Top half of a quadcopter's slide-in battery pack, which must also lock it in. One hand releases it, with less than 10 N. Datum: centre plane, nose y = 0, tray's rim z = 0.

The tray is 27.8 x 87.3 outside with a 1 mm rim; its nose corners are cut 1.2 x 1.8. A swollen cell, 25 wide, fills it to the rim from y 18.75 back, except for 2 mm round long edges. Ahead of it a bulkhead stands at y 15.6 to 16.6. The tray's notches, open at the top, need closing above a USB inlet (+x side, y 3.8 to 13, top z −2.95) and a socket (nose, x −7.5 to 1.5, top z −1.75). A charge lamp shines up at x 2, y 7.8; the charger there needs air.

The craft's ceiling is at z 1.15. From y 56.5 rearward it has a channel 10.4 wide, roof z 5.45. A window in that roof, 7 wide and 3.6 long, ends at y 79.3 against a 1.6 mm bar. 100,000 a year.

I mould the latch into the lid, so the pack needs no spring or extra piece. ABS bends far enough, and a slide from the tail frees the space under the tongue.

The tongue is 6.2 mm wide, about 28 mm long and 2.7 mm thick at its root. Its barb stands 0.9 mm up into the window, just ahead of the bar. A press near the tail, 25 mm from the root, should free it at 4 to 5 N, still to be tested, and the root then sees 5 × 25 / 7.5 = 17 MPa. The lid stops the tongue before it is overbent. Rails on both sides guard it and guide the pack in the channel with 0.2 mm a side.

The plate is 0.95 mm thick, 0.2 mm below the ceiling. A ridge 0.3 mm high along the middle of the tray's rim melts in the ultrasonic weld. Small tongues set the lid on the tray; beside the cell they lie where its round edges leave room. Two tabs close the notches above the connectors. Four slots vent the charger, and a 2.4 mm hole shows the lamp.

CAD program (build123d, mm):

```python
"""Battery lid, drawn where it stands in the craft: the pack's nose is at y = -32.3 and the tray's rim at z = 16.75."""

import math
from functools import cache
from build123d import *

WALL = 1.2
DRAFT = 1
PLAY = 0.2  # between mouldings that move on each other
SEAM = 0.05  # bond line
DECK_Z = 17.9
BELLY_Z = 4
PACK_X, PACK_Y, PACK_Z = 13.9, (-32.3, 55), (BELLY_Z + WALL + PLAY / 2, DECK_Z - PLAY)
PACK_WALL, PACK_SKIN, PACK_NOSE, PACK_EDGE = 1, 0.95, 1.2, 0.6  # floor and lid leave the cell 10% to swell; the nose is chamfered all round
DIRECTOR_W, DIRECTOR_H = 0.4, 0.3  # the ridge under the lid that the ultrasonic horn melts
PACK_VENT, PACK_VENT_XS = (1.2, 7), (-8, -5, 5, 8)
CELL, CELL_PAD = (25, 67, 9.5), (22, 2, 6.5)  # size 952565, and 2 more for its protection board
CHARGE_BOARD, CHARGE_BOARD_Y, CHARGE_BOARD_Z = (24.6, 14, 0.8), -23.9, 9.6
USB_OPENING = (9.2, 3.4)  # USB-C receptacle
CHARGE_LAMP, CHARGE_LAMP_D = (2, -0.6), 2.4
SOCKET, SOCKET_X = (9, 6, 4.6), -3
LATCH_ROOT_Y, LATCH_CATCH_Y, LATCH_BARB = 27, 46.8, 1.1  # about 4 N on the pad free the pack, and 6 N bring the tongue to its stop
LATCH_W, LATCH_H, LATCH_GAPS, LATCH_SLOT, LATCH_RAIL_X = 6.2, 4.3, (1.6, 2.1), 0.8, 5  # the gap under the tongue at its root and its end, where the lid stops it
HOOD_BAR = 1.6


def slope(degrees):
    return math.tan(math.radians(degrees))


def both_sides(half):
    return half + [(-x, y) for x, y in reversed(half)]


def inward(points, by):
    """An anticlockwise polygon with its sides moved in: by one distance, or by one for each side."""
    by = by if isinstance(by, (list, tuple)) else [by] * len(points)
    lines = []
    for (x0, y0), (x1, y1), step in zip(points, points[1:] + points[:1], by):
        length = math.hypot(x1 - x0, y1 - y0)
        a, b = (y0 - y1) / length, (x1 - x0) / length
        lines.append((a, b, a * x0 + b * y0 + step))
    return [((c0 * b1 - c1 * b0) / (a0 * b1 - a1 * b0), (a0 * c1 - a1 * c0) / (a0 * b1 - a1 * b0)) for (a0, b0, c0), (a1, b1, c1) in zip(lines[-1:] + lines, lines)]


def stacked(*levels):
    """A faceted solid through polygons with parallel sides, each given as (z, points)."""
    rings = [[(x, y, z) for x, y in points] for z, points in levels]
    facets = [(low[k - 1], low[k], high[k], high[k - 1]) for low, high in zip(rings, rings[1:]) for k in range(len(low))]
    return Solid(Shell([Face(Wire.make_polygon(corners)) for corners in (rings[0], rings[-1], *facets)]))


def leaning(points, at, z0, z1, leans=DRAFT, inset=0):
    """A prism from z0 to z1 that has the given outline at the height `at`; positive leans narrow it upward."""
    leans = leans if isinstance(leans, list) else [leans] * len(points)
    return stacked(*[(z, inward(points, [inset / math.cos(math.radians(a)) + (z - at) * slope(a) for a in leans])) for z in (z0, z1)])


def pin(place, z0, z1, d):
    return Solid.make_cylinder(d / 2, abs(z1 - z0), Plane((*place, min(z0, z1))))


def block(x0, x1, y0, y1, z0, z1):
    return Solid.make_box(abs(x1 - x0), abs(y1 - y0), abs(z1 - z0), Plane((min(x0, x1), min(y0, y1), min(z0, z1))))


def across(profile, x0, x1):
    """A side profile (y, z), drawn out from x0 to x1."""
    with BuildPart() as solid:
        with BuildSketch(Plane.YZ.offset(x0)):
            Polygon(*profile, align=None)
        extrude(amount=x1 - x0, dir=(1, 0, 0))
    return solid.part


SOCKET_Z = CHARGE_BOARD_Z + CHARGE_BOARD[2]
PACK_RIM_Z = PACK_Z[1] - PACK_SKIN
BULKHEAD_Y = CHARGE_BOARD_Y + CHARGE_BOARD[1] / 2 + PLAY
CELL_PAD_Y = BULKHEAD_Y + PACK_WALL + 0.15
CELL_Y = CELL_PAD_Y + CELL_PAD[1] + CELL[1] / 2


def pack_plan(inset=0):
    front, rear = PACK_Y
    return inward(both_sides([(PACK_X - PACK_NOSE, front), (PACK_X, front + 1.5 * PACK_NOSE), (PACK_X, rear)]), inset)


def nose_chamfer(z, way):
    """The lead-in on the lower (-1) or upper (1) edge of the pack's nose."""
    front, run = PACK_Y[0], 2 * PACK_EDGE
    return across([(front - run, z - 2 * way * PACK_EDGE), (front + 2 * run, z + way * PACK_EDGE), (front - run, z + way * PACK_EDGE)], -20, 20)


def pack_vents(z):
    """Slots over the charger."""
    with BuildPart() as vents:
        with BuildSketch(Plane.XY.offset(z)):
            with Locations([(x, CHARGE_BOARD_Y) for x in PACK_VENT_XS]):
                SlotOverall(*PACK_VENT[::-1], rotation=90)
        extrude(amount=PACK_SKIN)
    return vents.part


def latch_room(end=PACK_Y[1] + 0.5):
    """The gap under the latch's tongue and the slots beside it, which widen toward the tail."""
    lid, rings = PACK_Z[1], []
    for y in (LATCH_ROOT_Y, end):
        share, draft = (y - LATCH_ROOT_Y) / (PACK_Y[1] - LATCH_ROOT_Y), (y - LATCH_ROOT_Y) * slope(0.52)
        floor, under = lid + (PACK_Y[1] - y) * slope(0.52) + 0.02, lid + LATCH_GAPS[0] + (LATCH_GAPS[1] - LATCH_GAPS[0]) * share
        tongue, rail, top = LATCH_W / 2 - draft, LATCH_W / 2 + LATCH_SLOT + draft, lid + LATCH_H + LATCH_BARB + 0.5
        rings.append(Wire.make_polygon([(x, y, z) for x, z in both_sides([(rail, floor), (rail, top), (tongue, top), (tongue, under)])]))
    return Solid.make_loft(rings, ruled=True)


def pack_latch():
    """A tongue between two guard rails on the lid. A pinch on its pad frees the pack and draws it out."""
    lid, end, nose = PACK_Z[1], PACK_Y[1] - 0.05, LATCH_ROOT_Y - 2.4
    top, half, pad = lid + LATCH_H, LATCH_W / 2 + 0.2, LATCH_CATCH_Y + PLAY + HOOD_BAR + 1
    with BuildPart() as latch:
        plan = both_sides([(LATCH_RAIL_X - 1, nose), (LATCH_RAIL_X, nose + 1.5), (LATCH_RAIL_X, end)])
        add(leaning(plan, lid, lid - 0.3, top, 0.6))
        add(across([(nose - 1, top - 1.2), (nose + 2, top + 0.3), (nose - 1, top + 0.3)], -10, 10), mode=Mode.SUBTRACT)
        for side in (1, -1):  # the rails fall away beside the pad
            add(across([(pad - 2, top + 0.1), (pad + 1, lid + LATCH_GAPS[1]), (end + 1, lid + LATCH_GAPS[1]), (end + 1, top + 0.1)], side * half, side * 10), mode=Mode.SUBTRACT)
        add(across([(LATCH_CATCH_Y - 2.9, top), (LATCH_CATCH_Y, top), (LATCH_CATCH_Y, top + LATCH_BARB), (LATCH_CATCH_Y - 0.5, top + LATCH_BARB)], -half, half))
        for y, height in ((pad + 0.6, 0.4), (pad + 2.4, 0.4), (end - 0.9, LATCH_BARB)):
            add(across([(y - 0.6, top), (y + 0.6, top), (y + 0.4, top + height), (y - 0.4, top + height)], -half, half))
        add(latch_room(), mode=Mode.SUBTRACT)
    return latch.part


def energy_director():
    """A ridge under the lid, along the middle of the tray's rim. It is drawn as moulded, though the weld melts it into the rim"""
    middle = PACK_WALL / 2
    with BuildPart() as ridge:
        add(stacked((PACK_RIM_Z - DIRECTOR_H, pack_plan(middle - 0.03)), (PACK_RIM_Z, pack_plan(middle - DIRECTOR_W / 2))))
        add(stacked((PACK_RIM_Z - DIRECTOR_H, pack_plan(middle + 0.03)), (PACK_RIM_Z, pack_plan(middle + DIRECTOR_W / 2))), mode=Mode.SUBTRACT)
    return ridge.part


@cache
def make_battery_lid():
    inner, front = PACK_X - PACK_WALL - 0.1, PACK_Y[0]
    with BuildPart() as lid:
        add(leaning(pack_plan(), PACK_RIM_Z, PACK_RIM_Z, PACK_Z[1], 2))
        add(nose_chamfer(PACK_Z[1] + 0.15, 1), mode=Mode.SUBTRACT)
        add([pack_latch(), energy_director()])
        for side in (1, -1):  # tongues that set it on the tray; along the cell they lie in the room that its round edges leave
            add(block(side * (inner - 1), side * (inner - 1 - WALL), front + PACK_WALL + 0.1, front + 3, PACK_RIM_Z - 1.5, PACK_RIM_Z))
            add(block(side * inner, side * (inner - WALL), CHARGE_BOARD_Y + 5.2, BULKHEAD_Y - 0.1, PACK_RIM_Z - 1.5, PACK_RIM_Z))
            for y in (CELL_Y - 6, PACK_Y[1] - 8):
                add(block(side * inner, side * (inner - 0.7), y, y + 6, PACK_RIM_Z - 0.8, PACK_RIM_Z))
        add(block(PACK_X - WALL, PACK_X, CHARGE_BOARD_Y - USB_OPENING[0] / 2 + SEAM, CHARGE_BOARD_Y + USB_OPENING[0] / 2 - SEAM, SOCKET_Z + USB_OPENING[1], PACK_RIM_Z))
        add(block(SOCKET_X - SOCKET[0] / 2, SOCKET_X + SOCKET[0] / 2, front, front + WALL, SOCKET_Z + SOCKET[2] + 0.1, PACK_RIM_Z))
        add([pin((CHARGE_LAMP[0], CHARGE_BOARD_Y + CHARGE_LAMP[1]), PACK_RIM_Z, PACK_Z[1], CHARGE_LAMP_D), pack_vents(PACK_RIM_Z)], mode=Mode.SUBTRACT)
    return lid.part


result = make_battery_lid()
```
